- One half of a crankshaft in a toy robot's leg drive. It carries a gear and a crank, and turns in a plain hole.
- Distances from its inner end:
  - 0 to 9.8 mm: a coupling sleeve
  - 20 to 29.8 mm: a plastic beam, the bearing, with a round hole 5.96 mm at its narrowest
  - 30.1 to 39.7 mm: the gear
  - 40 to 49.8 mm: the crank
  - 50 mm: the leg passes, so nothing may reach it
- Sleeve, gear and crank have square sockets of 4.5 mm, with ribs that narrow them to 4.2 mm. All are pushed on by hand.
- Torque: up to 0.6 N m at a stall.
- Side load from the leg, 25 mm outside the bearing: 6.6 N from the robot's weight, and up to 30 N at a stall (0.6 N m on the crank's throw of 20 mm).
- Walks at 30 rpm, in short sessions indoors.
- 100,000 a year.

One bar has to drive square sockets and also turn in a round hole. Its section is a 4.4 mm square with the corners rounded to a 5.8 mm circle. The flats take the torque, and the corners run in the 5.96 mm hole with 0.16 mm of play.

Torque settles the material. In a 4.4 mm square, 0.6 N m gives 0.6/(0.208 × 0.0044³) = 34 MPa in shear. At the same stall the leg adds 30 × 25/14.2 = 53 MPa in bending. Together they count as √(53² + 3 × 34²) = 79 MPa of tension. Unfilled ABS would yield, so the axle is moulded in nylon with 30% glass, which bears about 110 MPa even when it has taken up moisture.

It is 49.8 mm long, which fills the crank and stops short of the leg. Chamfers of 0.4 mm at both ends help a child start it in the sockets.

Four narrow corners wear a plastic hole faster than a full round would. For short play I accept that, and save separate bearings.

The part in CadQuery (millimetres):

```python
"""Axle 50, along Z. Its middle lies on z = 0, and its two ends, which are alike, on z = -24.9 and 24.9."""

import cadquery as cq

GAP = 0.1  # each piece stays this far inside its cell of the grid
PITCH = 10
AXLE_D, AXLE_FLATS, AXLE_LEAD = 5.8, 4.4, 0.4

length = 5 * PITCH

rod = (
    cq.Workplane("XY")
    .cylinder(length - 2 * GAP, AXLE_D / 2)
    .intersect(cq.Workplane("XY").box(AXLE_FLATS, AXLE_FLATS, length))
    .faces("<Z or >Z")
    .edges()
    .chamfer(AXLE_LEAD)
)

result = rod
```
